This shaft turns an air motor's rotation into a 5 mm sanding orbit at 11,000 rpm and balances the 100 g pad. Let z = 0 be the face that carries the lower bearing's spacers. Going up the axis: a 12 x 28 x 8 mm bearing from z = 1, a rotor with a 12 mm bore from 11 to 29 and a 3 x 3 x 10 mm key at mid-length, and a 10 x 22 x 6 mm bearing from 30.5, then a 0.2 mm shim and a circlip. Below, the pad's spindle brings a 12 x 28 x 12 mm bearing, from z = -16.5 to -4.5; its 18 mm circlip reaches -3.5 and its tip -2.1. A ring of 46 mm bore surrounds the lower end, and a wrench needs the space below z = -20. Pad, spindle and eccentric metal come to about 530 g mm; two rotor holes opposite the throw remove 100 g mm from the balancing side. Output is 600 a year.

The balancing side must supply 530 + 100 = 630 g mm. A half ring, 45 mm across and 14.4 mm high, gives that in steel and clears the surrounding ring by 0.5 mm. It is one piece with the shaft, so nothing can work loose at 11,000 rpm. It ends at z = -19.8, just above the wrench.

Opposite it, 2.5 mm off the axis, a 33 mm head holds the spindle's bearing in a 28 mm pocket with a circlip groove. Stepped recesses in the roof clear the spindle's circlip and tip.

The lower journal is 12.005 mm and tight. Above it the shaft drops to 11.98 mm, so that the rotor slides on, and then to 9.99 mm for a sliding upper bearing that lifts off with its plate. The shoulder stops 0.3 mm below that bearing.

42CrMo4 is turned, the counterweight and keyway are milled, and the journals are ground. A grinding wheel cannot finish a sharp corner between the lower journal and the head: a 0.2 mm radius left there would lift the first spacer, of 12.2 mm bore, by 0.03 mm. So a turned relief 0.2 mm deep runs from z = 0 to 0.8, with 0.2 mm radii and a sloped upper end, and leaves the shaft 11.6 mm thick. The lower radius ends level with the journal, so a spacer that has dropped past the journal lies flat; the bearing starts above the relief, at z = 1.

CAD program (CadQuery, mm):

```python
"""Balancer shaft. The throw and the keyway lie on +x, the counterweight on -x."""

import cadquery as cq

BREAK = 0.4  # chamfer on the shaft's top end and on the pocket's mouth
MOTOR_L = 18
KEY_W = 3
KEY_L = 10
KEY_DEPTH = 1.8
LOWER_LIP = 2
UPPER_LIP = 1.5
LOWER_BEARING = (12, 28, 8, 17.1)  # 6001: bore, outside, width, over the inner ring
UPPER_BEARING = (10, 22, 6, 13.8)  # 6900
SPINDLE_BEARING = (12, 28, 12, 16.6)
JOURNAL_FIT = 0.005
RELIEF_DEPTH, RELIEF_H, RELIEF_R = 0.2, 0.8, 0.2  # turned at the foot of the lower journal, where the grinding wheel runs out
TOP_FIT, ROTOR_FIT = 0.01, 0.02  # sliding: the upper bearing, which lifts off with its plate, and the rotor
SHIM_T, TOP_SHIM_T = 0.5, 0.2  # DIN 988; the top one is picked to fill the room under the circlip
STEP_GAP = 0.3  # the upper bearing stops on its plate, never on the shaft's step
COVER_T = 0.5
CLIP_T = 1
CLIP_SLOT = 1.1
CLIP_EDGE = 1.4
TOP_CLIP_D = 9.6
BORE_CLIP_T, BORE_CLIP_SLOT, BORE_CLIP_EDGE, BORE_CLIP_D = 1.2, 1.3, 2.1, 29.4  # DIN 472
THROW = 2.5
HEAD_D, HEAD_RECESS_D, HEAD_ROOF = 33, 20, 3.1  # the recess clears the spindle's circlip
TIP_RECESS_D, TIP_ROOF = 13, 1.7  # and this one its tip
WEIGHT_D, WEIGHT_H, WEIGHT_FLAT, WEIGHT_FILLET = 45, 14.4, 2, 3.5
NOSE_H = 3
SPINDLE_NECK_H = 3.5
PAD_WASHER_T = 1
PAD_H = 10.5
Z_SPINDLE = PAD_H + PAD_WASHER_T
Z_SPINDLE_BEARING = Z_SPINDLE + NOSE_H + SPINDLE_NECK_H
Z_SPINDLE_CLIP = Z_SPINDLE_BEARING + SPINDLE_BEARING[2]
Z_SHAFT = 34.5  # top of the shaft's head
Z_LOWER_BEARING = Z_SHAFT + COVER_T + SHIM_T
Z_MOTOR = Z_LOWER_BEARING + LOWER_BEARING[2] + LOWER_LIP
Z_UPPER_PLATE = Z_MOTOR + MOTOR_L
Z_UPPER_BEARING = Z_UPPER_PLATE + UPPER_LIP
Z_TOP_SHIM = Z_UPPER_BEARING + UPPER_BEARING[2]
JOURNAL_H = Z_MOTOR - LOWER_LIP + 0.5 - Z_SHAFT  # the shaft's heights count from the top of its head
SHAFT_STEP = Z_UPPER_BEARING - STEP_GAP - Z_SHAFT
SHAFT_GROOVE = Z_TOP_SHIM + TOP_SHIM_T + CLIP_T - CLIP_SLOT - Z_SHAFT
SHAFT_END = SHAFT_GROOVE + CLIP_SLOT + CLIP_EDGE
KEY_Z = Z_MOTOR + MOTOR_L / 2 - Z_SHAFT
POCKET_TOP = Z_SPINDLE_CLIP - Z_SHAFT
POCKET_GROOVE = Z_SPINDLE_BEARING - BORE_CLIP_T - Z_SHAFT
HEAD_END = POCKET_GROOVE - BORE_CLIP_EDGE


def rims(part, radius, z):
    """The circular edges of that radius at that height."""
    return [e for e in part.edges("%CIRCLE").vals() if abs(e.radius() - radius) < 1e-4 and abs(e.Center().z - z) < 1e-4]


def head_disc(z, height):
    """A slice of the eccentric head, its seam on the counterweight's side."""
    return cq.Workplane(cq.Plane((THROW, 0, z), (-1, 0, 0), (0, 0, 1))).circle(HEAD_D / 2).extrude(height)


def bore(diameter, z, height):
    """A round cutter on the spindle's axis, from z upwards."""
    return cq.Workplane("XY", origin=(THROW, 0, z)).circle(diameter / 2).extrude(height)


pocket, journal, top = SPINDLE_BEARING[1] / 2, (LOWER_BEARING[0] + JOURNAL_FIT) / 2, (UPPER_BEARING[0] - TOP_FIT) / 2
rotor_seat = (LOWER_BEARING[0] - ROTOR_FIT) / 2
relief = journal - RELIEF_DEPTH

spigot = (
    cq.Workplane("XZ")
    .polyline([(0, 0), (relief, 0), (relief, RELIEF_H - RELIEF_DEPTH), (journal, RELIEF_H),
               (journal, JOURNAL_H), (rotor_seat, JOURNAL_H), (rotor_seat, SHAFT_STEP), (top, SHAFT_STEP),
               (top, SHAFT_GROOVE), (TOP_CLIP_D / 2, SHAFT_GROOVE), (TOP_CLIP_D / 2, SHAFT_GROOVE + CLIP_SLOT),
               (top, SHAFT_GROOVE + CLIP_SLOT), (top, SHAFT_END), (0, SHAFT_END)])
    .close()
    .revolve(360, (0, 0, 0), (0, 1, 0))
    .faces(">Z").edges().chamfer(BREAK)
)

# counterweight
weight_y = ((WEIGHT_D / 2) ** 2 - WEIGHT_FLAT ** 2) ** 0.5
weight = (
    cq.Workplane("XY", origin=(0, 0, HEAD_END))
    .moveTo(-WEIGHT_FLAT, weight_y)
    .threePointArc((-WEIGHT_D / 2, 0), (-WEIGHT_FLAT, -weight_y))
    .close()
    .extrude(WEIGHT_H)
    .union(head_disc(HEAD_END, WEIGHT_H))
    .edges("|Z")
    .filter(lambda e: abs(e.Center().x + WEIGHT_FLAT) < 1e-4 and abs(e.Center().y) < HEAD_D / 2)
    .fillet(WEIGHT_FILLET)
)

# eccentric head with the spindle's pocket
shaft = (
    weight.union(head_disc(HEAD_END + WEIGHT_H, -HEAD_END - WEIGHT_H))
    .union(spigot)
    .cut(bore(2 * pocket, HEAD_END, POCKET_TOP - HEAD_END))
    .cut(bore(HEAD_RECESS_D, HEAD_END, -HEAD_END - HEAD_ROOF))
    .cut(bore(TIP_RECESS_D, HEAD_END, -HEAD_END - TIP_ROOF))
    .cut(bore(BORE_CLIP_D, POCKET_GROOVE, BORE_CLIP_SLOT))
)
shaft = shaft.newObject(rims(shaft, pocket, HEAD_END)).chamfer(BREAK)
shaft = shaft.newObject(rims(shaft, relief, 0) + rims(shaft, relief, RELIEF_H - RELIEF_DEPTH)).fillet(RELIEF_R)

keyway = (
    cq.Workplane("YZ", origin=(LOWER_BEARING[0] / 2 - KEY_DEPTH, 0, KEY_Z))
    .slot2D(KEY_L, KEY_W, 90)
    .extrude(KEY_W)
)

result = shaft.cut(keyway)
```
